- Lies behind an impeller in a multistage coolant pump. It sends the liquid around its rim, then separates the impeller from the vanes that lead the liquid back inward.
- The pump's axis is the datum. The casing wall around the part is 99 mm inside diameter.
- A shaft sleeve of 16 mm diameter turns in its middle.
- The impeller is 88 mm across. Its back is 3.4 mm below the part.
- Six vanes, 0.8 mm thick, stand on the upper face and carry the part from the casing deck above. Each has two tabs, 3 mm wide, at x, y = 29.6, -25.6 and 13.8, -24.7 mm, running at 14.5° and -20.5° to x. The pattern repeats every 60°.
- Chips up to 3 mm must pass the rim at 60 L/min.
- Pressure across it: about 0.3 bar near the sleeve, from liquid turning at half of 3,440 rpm.
- Emulsion up to 60 °C. 12,000 a year, two a pump.

The plate is a flat disc, so I blank and pierce it from 0.8 mm stainless 304. At 12,000 a year that pays for a tool.

Its diameter is 88 mm, the same as the impeller's. This covers the impeller's whole back and leaves a 5.5 mm ring to the casing wall, enough for 3 mm chips. The ring's area is 1,615 mm², so 60 L/min passes at only 0.6 m/s.

The centre hole is 17.5 mm. That leaves 0.75 mm around the turning sleeve, and a fixture can centre the plate by this hole during welding.

Twelve slots of 1.0 x 3.1 mm take the vanes' tabs with 0.1 mm of play a side across the sheet. They put every vane in place before the laser welds it through the plate.

At the rim the vanes are about 43 mm apart. Even with the full 0.3 bar on that span, bending gives 0.03 × 43² / 8 / (0.8² / 6) = 65 MPa, which 304 bears easily.

The part in FreeCAD (millimetres):

```python
"""Guide plate."""

import FreeCAD as App
import Part
from FreeCAD import Vector

SHEET = 0.8
IMPELLER_R = 44
BLADES = 6
VANE_ARC = (26, 23, 128, 70)
TAB_W, TABS = 3, (0.25, 0.75)  # tabs that locate a vane, and their places along it
GUIDE_HOLE_D = 17.5


def turn(angle):
    return App.Rotation(Vector(0, 0, 1), angle)


def make_ring(inside, outside, height):
    return Part.makeCylinder(outside / 2, height).cut(Part.makeCylinder(inside / 2, height))


def vane_places(arc):
    return [
        App.Placement(Vector(), turn(k * 360 / BLADES)) * App.Placement(Vector(arc[1], 0, 0), turn(arc[3] - arc[2]))
        for k in range(BLADES)
    ]


def tab_slots(arc):
    length, width = SHEET + 0.2, TAB_W + 0.1
    corner = Vector(arc[0] + SHEET / 2 - length / 2, -width / 2, 0)
    slot = Part.makeBox(length, width, SHEET, corner)
    return [
        slot.transformed((place * App.Placement(Vector(), turn(-along * arc[3]))).toMatrix())
        for place in vane_places(arc)
        for along in TABS
    ]


plate = make_ring(GUIDE_HOLE_D, 2 * IMPELLER_R, SHEET)
plate = plate.cut(tab_slots(VANE_ARC))

result = plate
Part.show(result)
```
